In a pallet shuttle's frame, an end plate meets a side plate that runs on 60.9 mm beyond it, and a wheel carrier tries to tip the end plate with 331 N m. We need a piece in that outer corner that passes this twist into the side plate and also takes an M12 lifting eye, at up to 1.7 kN.

Measure out from the end plate, down from the frame's top edge and in from the side plate. The side plate has 9 mm holes at 12.9 and 36.9 out, both 11.5 down, and at 16.9 out, 65.5 down. Another, at 33.9 out and 39 down, passes a long M8 screw whose head bears on your piece's inner side. The end plate has M8 clearance holes at 25.5 and 53.5 down, 15.9 in. The eye sits 48.9 out, 15.9 in. Chains pass 87 mm down, and a moving carrier 34 mm in. We need 1200 a year.

The piece has to resist tipping, so it is a solid gusset, not a bent bracket: 60.9 long, 77.5 high and 31.8 thick, which stays clear of chains and carrier. S355 bright bar gives the thickness as bought. The block is sawn off, and only the top and the face against the end plate are milled square, because one carries the eye and the other seats on the plate.

Three M8 threads go right through for the side plate's screws. Two more, 21 deep, enter from the end plate. If these two took the whole 331 N m about the block's foot, the upper one would see 331 000 × 52 / (52² + 24²) = 5.2 kN, well below an M8's preload.

The long screw gets a plain 9 mm hole, since it only passes through. The eye's thread is 22 deep in the top, midway through the thickness, so the lift pulls straight up through solid steel.

The part in build123d (millimetres):

```python
"""Corner block. A gusset that passes the end plate's twist into the side plate, and takes a lifting eye. x runs outward from the end plate, whose face lies at
x = 435.12; y runs up, and the frame's top edge lies at y = 181.48; z = 0 is midway through the thickness."""

import math
from build123d import *

DECK_Z = 183
SKIN = 1.52
EYE_AT = (484, 402.4)
SKIRT_SCREW_AT = (469, 142.5)
FRAME_TOP = DECK_Z - SKIN
FRAME_X = 496
END_X = 436
CROSS_T = 15.88
BLOCK_T = 31.8
END_INSIDE = END_X - CROSS_T
FACED_T = 15
BLOCK_FOOT = 104
BLOCK_SCREWS, BLOCK_SCREWS_Z = [(448, 170), (472, 170), (452, 116)], (128, 156)  # through the side plate; through the end plate
PITCH = {3: 0.5, 4: 0.7, 5: 0.8, 6: 1, 8: 1.25, 10: 1.5, 12: 1.75}
TAP_DRILL = {3: 2.5, 4: 3.3, 5: 4.2, 6: 5, 8: 6.8, 10: 8.5, 12: 10.2}
CLEARANCE = {3: 3.4, 4: 4.5, 5: 5.5, 6: 6.6, 8: 9, 10: 11, 12: 13.5}
X = Vector(1, 0, 0)
Y = Vector(0, 1, 0)


def polar(radius, angle):
    return radius * math.cos(math.radians(angle)), radius * math.sin(math.radians(angle))


def on_x(x, y, z, way=1, turn=0):
    """A piece's z along +x or -x, its x turned from +y toward +z."""
    return Plane((x, y, z), x_dir=(0, *polar(1, turn)), z_dir=X * way).location


def on_y(x, y, z, way=1, turn=0):
    """A piece's z along +y or -y, its x turned from +x toward +z."""
    across, up = polar(1, turn)
    return Plane((x, y, z), x_dir=(across, 0, up), z_dir=Y * way).location


def blind_thread(d, depth):
    CounterBoreHole(TAP_DRILL[d] / 2, d / 2, depth, depth + 3 * PITCH[d])


seat_x = END_INSIDE + FACED_T
with BuildPart() as block:
    with BuildSketch():
        with Locations((seat_x, BLOCK_FOOT)):
            Rectangle(FRAME_X - seat_x, FRAME_TOP - BLOCK_FOOT, align=Align.MIN)
        with Locations(SKIRT_SCREW_AT):
            Circle(CLEARANCE[8] / 2, mode=Mode.SUBTRACT)
        with Locations(*BLOCK_SCREWS):
            Circle(8 / 2, mode=Mode.SUBTRACT)
    extrude(amount=BLOCK_T / 2, both=True)
    with Locations(on_y(EYE_AT[0], FRAME_TOP, 0)):
        blind_thread(12, 22)
    with Locations(*[on_x(seat_x, z, 0, -1) for z in BLOCK_SCREWS_Z]):
        blind_thread(8, 21)

result = block.part
```
